Our wafer sorter's robot runs on a track under the deck. A neck on the carriage rises through a slot in the deck, and this part joins it to the robot's lift column.

Zero is the neck's top, on the slot's centreline, level with the column's middle along the track.
- **Neck:** 56 mm wide, from −128 to +68 mm along the track.
- **Column:** 90 × 140 mm, centred 163 mm behind the slot's centreline.
- **Track motor:** 60 mm square, standing up through this part at −165 mm.
- **Height:** the deck lies 4.5 mm below zero, and the robot's head comes down to +22 mm.

A 12 mm cable bundle rises beside the motor and must reach the column, passing under the head. A motor cover and a light air duct are fixed here too. The robot weighs about 22 kg and is accelerated at up to 17 m/s², so 370 N along the track. Cleanroom; 40 a year.

Only 22 mm of height is free under the head, and both the neck and the column have to be bolted down within it. A 15 mm plate does this and leaves 7 mm. Four M8 screws go down through the neck and four go up into the column. Every head is sunk 9 mm deep, so 6 mm of metal stays under it and nothing stands proud.

The plate is milled from 6061 and weighs about 2.6 kg (0.98 litre × 2.7). Steel would weigh nearly three times as much, and the track has to accelerate it.

Cables laid on top would stand 12 mm high and meet the head. They lie in a channel 19 mm wide and 11.5 mm deep, about flush with the plate, with holes for cable ties in its floor. An opening 64 mm square gives the motor 2 mm all round, and a slot joined to it lets the cables up. M4 threads take the motor cover and the air duct.

CAD program (OpenSCAD, mm):

```openscad
// Saddle. The cables rise under the motor cover, and reach the column in a channel.
// The neck's top, on the slot's centreline and level with the column's middle, is at x = -418, y = 0, z = 773.
// y runs along the track, and the column stands behind, toward -x.

$fn = 180;
eps = 0.01;

SHEET = 1.5;
CHANNEL_X = [-452, -384];
CHANNEL_MID = (CHANNEL_X[0] + CHANNEL_X[1]) / 2;
PINION_AT = -165;
SADDLE_X = [-628, -343];
SADDLE_Y = [-252, 75];
SADDLE_Z = [773, 788];
MOTOR_COVER_X = [-512, -345];
MOTOR_COVER_Y = [-235, -110];
RISER_AT = [-432, -215];
CABLE_CHANNEL_AT = -475;
CABLE_CHANNEL = [19, 11.5];  // wide, deep
EXHAUST_EAR_X = [-526, -456];
EXHAUST_EAR = 14;
TIE_HOLE = 4.5;

// M4 threads
M4 = 4;
M4_PITCH = 0.7;
MOTOR_COVER_SCREW = 8;  // length

// M8 cap screws
M8_CLEARANCE = 9;
M8_BORE = 14;
M8_SUNK = 9;

rear = SADDLE_X[0];
front = SADDLE_X[1];
near = SADDLE_Y[0];
far = SADDLE_Y[1];
wide = CABLE_CHANNEL[0];
deep = CABLE_CHANNEL[1];
thick = SADDLE_Z[1] - SADDLE_Z[0];
inner = CABLE_CHANNEL_AT - wide / 2;
outer = CABLE_CHANNEL_AT + wide / 2;

function about(middle, length) = [middle - length / 2, middle + length / 2];
function grown(span, by) = [span[0] - by, span[1] + by];
function xy(c) = [c[0], c[1]];
function unit(v) = v / norm(v);

// The arc that rounds corner c, between its neighbours p and n.
function arc(p, c, n) =
    let (
        a = unit(xy(p) - xy(c)),
        b = unit(xy(n) - xy(c)),
        r = c[2],
        half = acos(a * b) / 2,
        centre = xy(c) + unit(a + b) * r / sin(half),
        start = xy(c) + a * r / tan(half) - centre,
        from = atan2(start[1], start[0]),
        sweep = sign(cross(-a, b)) * (180 - 2 * half),
        steps = ceil($fn * abs(sweep) / 360)
    )
    [for (i = [0:steps]) centre + r * [cos(from + sweep * i / steps), sin(from + sweep * i / steps)]];

// A closed outline through corners [x, y, radius].
module outline(corners) {
    count = len(corners);
    polygon([
        for (i = [0:count - 1])
            each arc(corners[(i + count - 1) % count], corners[i], corners[(i + 1) % count])
    ]);
}

// A rectangle with round corners.
module window(xs, ys, corner) {
    translate([xs[0] + corner, ys[0] + corner])
        offset(r = corner)
            square([xs[1] - xs[0] - 2 * corner, ys[1] - ys[0] - 2 * corner]);
}

module plate() {
    linear_extrude(thick)
        difference() {
            outline([
                [rear, far, 5],
                [rear, -far, 5],
                [MOTOR_COVER_X[0] - 2, -150, 20],
                [MOTOR_COVER_X[0] - 2, near, 5],
                [front, near, 5],
                [front, far, 20]
            ]);
            window(about(CHANNEL_MID, 64), about(PINION_AT, 64), 5);
            window([RISER_AT[0] - 30, CHANNEL_MID + 32], [RISER_AT[1] - 14, PINION_AT - 20], 10);
        }
}

module cable_channel() {
    translate([0, 0, thick - deep])
        linear_extrude(deep + eps)
            outline([
                [inner, -190, 7.5],
                [outer, -190, 7.5],
                [outer, wide / 2, 50],
                [-616, wide / 2, 7.5],
                [-616, -wide / 2, 7.5],
                [inner, -wide / 2, 50 - wide]
            ]);
}

// Two holes for each cable tie; the cable runs along x.
module tie_holes(apart = 10) {
    for (y = about(0, apart))
        translate([0, y, -eps])
            cylinder(d = TIE_HOLE, h = thick - deep + 2 * eps);
}

// Clearance hole and counterbore; the head bears at z = 0 and looks up.
module clear() {
    translate([0, 0, -thick])
        cylinder(d = M8_CLEARANCE, h = thick + eps);
    cylinder(d = M8_BORE, h = M8_SUNK + eps);
}

// Blind tapped hole, down from z = 0: the thread runs so many pitches past the screw, and the drill so many more.
module tap_blind(length, past = 2, drill = 3) {
    thread = length + past * M4_PITCH;
    bottom = length + (past + drill) * M4_PITCH;
    translate([0, 0, -thread])
        cylinder(d = M4, h = thread + eps);
    translate([0, 0, -bottom])
        cylinder(d = M4 - M4_PITCH, h = bottom);
}

translate([0, 0, SADDLE_Z[0]])
    difference() {
        plate();
        cable_channel();

        // cable ties
        translate([CABLE_CHANNEL_AT, -80, 0])
            rotate(90)
                tie_holes();
        translate([-525, 0, 0])
            tie_holes();

        // saddle screws
        for (x = about(CHANNEL_MID, 32), y = [-115, 55])
            translate([x, y, thick - M8_SUNK])
                clear();

        // column foot screws, from below
        for (x = [-596, -552], y = about(0, 60))
            translate([x, y, M8_SUNK])
                rotate([180, 0, 0])
                    clear();

        // motor cover screws
        for (i = [0, 1])
            translate([grown(MOTOR_COVER_X, -15)[i], grown(MOTOR_COVER_Y, 9)[i], thick])
                tap_blind(MOTOR_COVER_SCREW - SHEET);

        // exhaust screws
        for (x = grown(EXHAUST_EAR_X, -8))
            translate([x, far - EXHAUST_EAR / 2, -eps])
                cylinder(d = M4, h = thick + 2 * eps);
    }
```
